- Job: close the top of a bay between a heavy drone's two side beams, so that the bay becomes a torsion box 89.5 mm long and 278 mm high.
- Datum: x from the mid-plane, y aft from the airframe's centre, z = 0 on the beams' top faces.
- Beams: flanges from x = ±147 to ±177, with M5 threads at (±156, 15) and (±156, 59).
- Parachute eye bolts, M8 with a 20 mm shoulder, pass at (±166, 37); their nuts sit under the flanges.
- Front wall, removable: a lip with M5 nuts at y = 11.5. Rear wall, permanent: a lip for 4 mm rivets at y = 79. Both at x = 0, ±62 and ±124.
- Room: equipment packs end at y = -3.5 and start again at 114. Below the deck the rear pack's socket, 120 mm wide, juts forward to y = 95, and it passes the deck's rear edge as the pack is lifted out. Side covers stand outside x = ±148, with notches from y = 4 to 70.
- Load: 440 N m about the cross axis, from a one-foot landing at 2 g.
- Outdoors, in spray. 60 a year.

The deck works in shear. 440 N m over twice the box's area (2 × 89.5 × 278 mm²) gives 8.8 N/mm along its edges. In 2 mm sheet that is 4.4 MPa, and at 62 mm pitch each screw or rivet takes about 550 N.

Both walls bring their own lips, so the deck needs no bends: one flat blank, laser-cut from 5052-H32 and anodised. It is 292 mm wide between the side covers. Two ears, 62 mm wide, reach through the 66 mm notches to x = ±176.5 and lie on the flanges.

Each ear has two 5.5 mm holes for the beam screws and a 9 mm hole for the eye bolt. The parachute's pull goes through the bolt and its nut into the beam; the deck is only clamped between them. The front row has 5.5 mm screw holes, so the wall can come off, and the rear row 4.1 mm rivet holes. The front edge stays 3 mm clear of the pack. All corners have a 2 mm radius.

The part in FreeCAD (millimetres):

```python
"""Bay deck."""

import FreeCAD as App
import Part
from FreeCAD import Vector

WEB_X = 177
BAY_X = 146
LIP_HOLE = 11
RIVET_HOLE = 4.1
BOX_Y = (0.5, 90)
DECK_T = 2
DECK_EAR = 62
DECK_SCREW = 22
EYE_X = 166
EAR_X = 156
MID_BAY_Y = 37
CLEAR = {3: 3.4, 4: 4.5, 5: 5.5, 6: 6.6, 8: 9}
BOTH = (-1, 1)


def mirrored(half):
    return half + [(-a, b) for a, b in half[::-1]]


DECK_HOLES = [(EAR_X, MID_BAY_Y + way * DECK_SCREW) for way in BOTH]


def make_plate(points, radius, holes, thickness):
    """A flat piece; its holes are (x, y, diameter)."""
    outline = [Vector(x, y, 0) for x, y in points]
    face = Part.Face(Part.makePolygon(outline + outline[:1]))
    plate = face.extrude(Vector(0, 0, thickness))
    corners = [e for e in plate.Edges if abs(e.CenterOfMass.z - thickness / 2) < 1e-6]
    plate = plate.makeFillet(radius, corners)
    drills = [Part.makeCylinder(d / 2, thickness + 2, Vector(x, y, -1)) for x, y, d in holes]
    return plate.cut(drills)


LONG_LIP = (-124, -62, 0, 62, 124)

half = [(BAY_X, BOX_Y[0] - 1), *[(x, MID_BAY_Y + way * DECK_EAR / 2) for way in BOTH for x in (BAY_X, WEB_X - 0.5)[::-way]], (BAY_X, BOX_Y[1] + 1)]
holes = [(side * x, y, d) for side in BOTH for x, y, d in [(EYE_X, MID_BAY_Y, CLEAR[8]), *[(*place, CLEAR[5]) for place in DECK_HOLES]]]
holes += [(x, y, d) for x in LONG_LIP for y, d in ((BOX_Y[0] + LIP_HOLE, CLEAR[5]), (BOX_Y[1] - LIP_HOLE, RIVET_HOLE))]

result = make_plate(mirrored(half), 2, holes, DECK_T)
Part.show(result)
```
